The heavy handle of a hand shear has to stay up by itself, and this part does the lifting. It sits on a post that stands out from a 25 mm steel plate and is 28 mm round for the first 45 mm; the plate may be drilled and countersunk near the post for an anchor. It pushes up a crosswise hole in a pin, 45 mm in front of the plate. Seen from the post's axis, the pin moves from 100 mm away at 32° above horizontal to 91 mm away at 12° below, and is 106 mm away at most in between. It needs about 350 N at the bottom and still some push at the top. A threaded stem crosses the post with its near side 49 mm from the plate. Expect 100,000 strokes, not all of them full. Build rate: 3,000 a year.

A torsion spring fits round the post and needs no other bracket. It is spring steel wire, 7 mm thick, in 5.5 coils of 37 mm mean diameter.

The lever winds it by 45°, on top of a 13° preload that also takes up the play. At about 0.6 N m a degree, less 4.5° of play, it reaches 32 N m. On an 89 mm arm that is 360 N. Wire of 6 mm would give roughly half.

The model shows the spring free, as it is coiled: the long leg stands 13° higher than when fitted with the lever up, against the winding. Coiled to the fitted shape it would have no preload: it would reach only 40.5° x 0.6 = 24 N m, or 270 N, and would not push at the top. The 13° are wound on as the spring is fitted, which brings 5.46 coils to 5.5.

The inside is 30 mm and shrinks to about 29 as the coils wind up, still free on the 28 mm post. A pitch of 7.45 mm leaves space for the extra wound length. The coils end 48 mm from the plate, clear of the stem.

The short end bends back on a 12 mm radius into the plate. Its hole is 7.5 mm, countersunk at 90° to 20 mm, because the bend lies partly below the plate's face. The long leg is 116 mm, so it always reaches through the pin.

The wire sees 32,000/33.7 = 950 MPa, and on the inside of the coils, where the curvature adds 16%, about 1,100 MPa. That means a limited life at full strokes, to be tested.

The model, in CadQuery:

```python
"""Spring, free, as it is coiled. z = 0 is the plate's face, with z along the post; the long leg is turned 13 degrees from x toward y.
Fitted with the lever up, the long leg points along x. Lowering the lever winds the coils tighter."""

import cadquery as cq

WIRE = 7
COIL_R = 18.5
PRELOAD = 13  # degrees, wound on as the spring is fitted
COILS = 5.5 - PRELOAD / 360  # 5.5 when fitted with the lever up
COIL_PITCH = 7.45
LEG_L = 116
TANG_L = 14
TANG_R = 12
COIL_OUT = 4
LEG_OUT = COIL_OUT + COILS * COIL_PITCH

tang_start = cq.Vector(TANG_R, -COIL_R, COIL_OUT - TANG_R - TANG_L)
tang_end = cq.Vector(TANG_R, -COIL_R, COIL_OUT - TANG_R)

tang = cq.Edge.makeLine(tang_start, tang_end)
bend = cq.Edge.makeTangentArc(tang_end, cq.Vector(0, 0, 1), cq.Vector(0, -COIL_R, COIL_OUT))
coil = cq.Wire.makeHelix(COIL_PITCH, COILS * COIL_PITCH, COIL_R, lefthand=True).moved(
    cq.Location(cq.Vector(0, 0, COIL_OUT), cq.Vector(0, 0, 1), -90)
)
leg = cq.Edge.makeLine(cq.Vector(0, COIL_R, LEG_OUT), cq.Vector(LEG_L, COIL_R, LEG_OUT)).moved(
    cq.Location(cq.Vector(0, 0, 0), cq.Vector(0, 0, 1), PRELOAD)
)
path = cq.Wire.assembleEdges([tang, bend, *coil.Edges(), leg])

spring = (
    cq.Workplane("XY", origin=tang_start.toTuple())
    .circle(WIRE / 2)
    .sweep(path, isFrenet=True, transition="transformed")
)

result = spring
```
